This is the hollow motor shaft of a robot joint, turning at up to 3,600 rpm with 2.8 N m at peak. Measured back from its front end, it carries:

- a gear cam with a Ø40.02 bore at 0–4 mm, held by four M3×10 screws on a 31 mm circle through a 4 mm web;
- a loose spacer at 4–8 and a 40×52×7 bearing at 8–15, which takes about 170 N of thrust both ways;
- a magnet rotor with a Ø38 bore at 18.5–40.5, bonded on;
- a 35×44×5 bearing at 44–49;
- a brake disc at 52–60 and an encoder ring that stops on the rear end at 69.5, both with Ø34 bores, 32 mm across two flats.

A Ø20 tube that hardly turns runs through it, in a 20×26×4 seal at 61–65 and a 20×27×4 bearing at 65.5–69.5, both inside the shaft. Yearly need: 180.

The outside steps down toward the rear, from Ø40 through Ø38 and Ø35 to a Ø34 tail, so rotor, rear bearing and brake disc all slide on from behind. Only the Ø43 collar at 15–18.5 mm stands higher. It gives the front bearing's inner ring a 1.5 mm shoulder, and the cam's screws nip ring and spacer against it, so thrust is taken both ways.

The bore is Ø22, which leaves 1 mm round the still tube. It opens to Ø26 and Ø27 at the tail for seal and bearing. Under the flats, 31.95 mm across, 2.5 mm of wall is left over that bearing. The front wall is 9 mm thick and leaves 3 mm on each side of the M3 threads.

The shaft is turned from 42CrMo4, strong enough for thin walls and small threads. The bearing journals are ground 0.01 mm over size for a light press, and the rotor's seat is 0.05 mm under size for the adhesive. The flats are milled.

The part in FreeCAD (millimetres):

```python
"""Large rotor shaft. Its front end is at z = 22 and its rear end at z = -47.5."""

import math
import FreeCAD as App
import Part
from FreeCAD import Vector

BOND = 0.05  # off a bonded spigot's diameter
TIGHT = 0.01  # on a ground bearing journal's diameter
PITCH = {2.5: 0.45, 3: 0.5, 4: 0.7, 5: 0.8, 6: 1, 8: 1.25}
DRILL_POINT = 140


class screws:
    def __init__(self, size, length, count, circle, start=0):
        self.size = size
        self.length = length
        self.count = count
        self.circle = circle
        self.start = start


class ring:
    def __init__(self, bore, outside, width):
        self.bore = bore
        self.outside = outside
        self.width = width


class LARGE:
    main_top = 63
    main = ring(60, 90, 13)
    cup = ring(62, 63, 31)
    cam_web = 4
    cam_pilot = 4
    cam_screws = screws(3, 10, 4, 31, 45)
    can_lip = 3
    stator = ring(48, 76, 20)
    coil = 4
    rotor_bore = 38
    front_bearing = ring(40, 52, 7)
    rear_bearing = ring(35, 44, 5)
    shaft_bore = 22
    shaft_tail = 34
    shaft_flats = 32
    tube_bearing = ring(20, 27, 4)
    tube_seal = ring(20, 26, 4)
    brake = ring(38, 68, 14)


LIP = 1.5  # the cable tube's shoulder, and the rear plate's spigot
SPRING_LIP = 1.2
SPRING_ROOM = 1.3
ABUTMENT = 1.5
ENCODER_RING = 4
ENCODER_GAP = 0.7
RING_LIP = 0.7

j = LARGE

# the stack, from the output bearing back to the shaft's rear end
j.main_seat = j.main_top - j.main.width
j.boss_top = j.main_seat - 1
j.cup_rim = j.boss_top - j.cup.width
j.spline_seat = j.cup_rim - 1
j.shaft_top = j.cup_rim + j.cam_pilot
j.front_bearing_seat = j.spline_seat - j.can_lip - j.front_bearing.width
j.stack_top = j.front_bearing_seat - 0.5 - j.coil
j.stack_back = j.stack_top - j.stator.width
j.can_back = j.stack_back - j.coil - 2
j.rear_bearing_seat = j.can_back + LIP - j.rear_bearing.width
j.spring_seat = j.rear_bearing_seat - SPRING_ROOM
j.plate_back = j.spring_seat - SPRING_LIP
j.brake_back = j.plate_back - j.brake.width
j.motor_track = j.brake_back - ENCODER_GAP - ENCODER_RING
j.shaft_back = j.motor_track + RING_LIP
j.tube_seal_top = j.shaft_back + j.tube_bearing.width + 0.5 + j.tube_seal.width


def tan(degrees):
    return math.tan(math.radians(degrees))


def half_section(*corners, edge):
    """A turned piece's half section from (radius, z) corners. Square outside corners are broken by edge, or by a corner's third number."""
    points = [Vector(c[0], 0, c[1]) for c in corners]
    way = sum(a.cross(b).y for a, b in zip(points, points[1:] + points[:1]))
    outline = []
    for corner, before, here, after in zip(corners, points[-1:] + points, points, points[1:] + points[:1]):
        come, go = here - before, after - here
        size = min(corner[2] if len(corner) > 2 else edge, 0.4 * come.Length, 0.4 * go.Length)
        if size and here.x and come.cross(go).y * way > 0 and come.getAngle(go) > math.radians(60):
            come.normalize()
            go.normalize()
            outline += [here - come * size, here + go * size]
        else:
            outline.append(here)
    return Part.Face(Part.makePolygon(outline + outline[:1]))


def thread_depth(size, engaged):
    return engaged + 1.5 * PITCH[size] + 0.1


def core_depth(size, depth):
    return depth + 1.5 * PITCH[size] + 0.1


def cut_hole(*steps):
    """A blind hole along -z from the origin, from (diameter, depth) steps."""
    corners, top = [(0, 0)], 0
    for diameter, depth in steps:
        corners += [(diameter / 2, -top), (diameter / 2, -depth)]
        top = depth
    corners.append((0, -top - steps[-1][0] / 2 / tan(DRILL_POINT / 2)))
    return half_section(*corners, edge=0).revolve(Vector(0, 0, 0), Vector(0, 0, 1), 360)


def cut_thread(size, engaged):
    """A blind tapped hole for a screw that goes in so far."""
    depth = thread_depth(size, engaged)
    return cut_hole((size, depth), (size - PITCH[size], core_depth(size, depth)))


def angles(pattern):
    return [pattern.start + 360 * k / pattern.count for k in range(pattern.count)]


def on_circle(pattern, z):
    """The places of a bolt circle on the face at z."""
    return [App.Rotation(Vector(0, 0, 1), a).multVec(Vector(pattern.circle / 2, 0, z)) for a in angles(pattern)]


front, rear, seat = (j.front_bearing.bore + TIGHT) / 2, (j.rear_bearing.bore + TIGHT) / 2, (j.rotor_bore - BOND) / 2
collar, tail, rear_top = j.front_bearing.bore / 2 + ABUTMENT, (j.shaft_tail - BOND) / 2, j.rear_bearing_seat + j.rear_bearing.width
bearing, seal, bearing_top = (j.tube_bearing.outside - TIGHT) / 2, j.tube_seal.outside / 2, j.shaft_back + j.tube_bearing.width

section = half_section((bearing, j.shaft_back), (tail, j.shaft_back), (tail, j.rear_bearing_seat - 0.5), (rear, j.rear_bearing_seat), (rear, rear_top),
                       (seat, rear_top, 0), (seat, j.stack_top + 1), (collar, j.stack_top + 1), (collar, j.front_bearing_seat), (front, j.front_bearing_seat),
                       (front, j.shaft_top), (j.shaft_bore / 2, j.shaft_top), (j.shaft_bore / 2, j.tube_seal_top), (seal, j.tube_seal_top),
                       (seal, bearing_top), (bearing, bearing_top), edge=0.3)
part = section.revolve(Vector(0, 0, 0), Vector(0, 0, 1), 360)

hole = cut_thread(j.cam_screws.size, j.cam_screws.length - j.cam_web)
for place in on_circle(j.cam_screws, j.shaft_top):
    part = part.cut(hole.translated(place))

flat = (j.shaft_flats - BOND) / 2
for x in (-flat - 4, flat):
    part = part.cut(Part.makeBox(4, j.shaft_tail, j.plate_back - j.shaft_back, Vector(x, -j.shaft_tail / 2, j.shaft_back)))

result = part
Part.show(result)
```
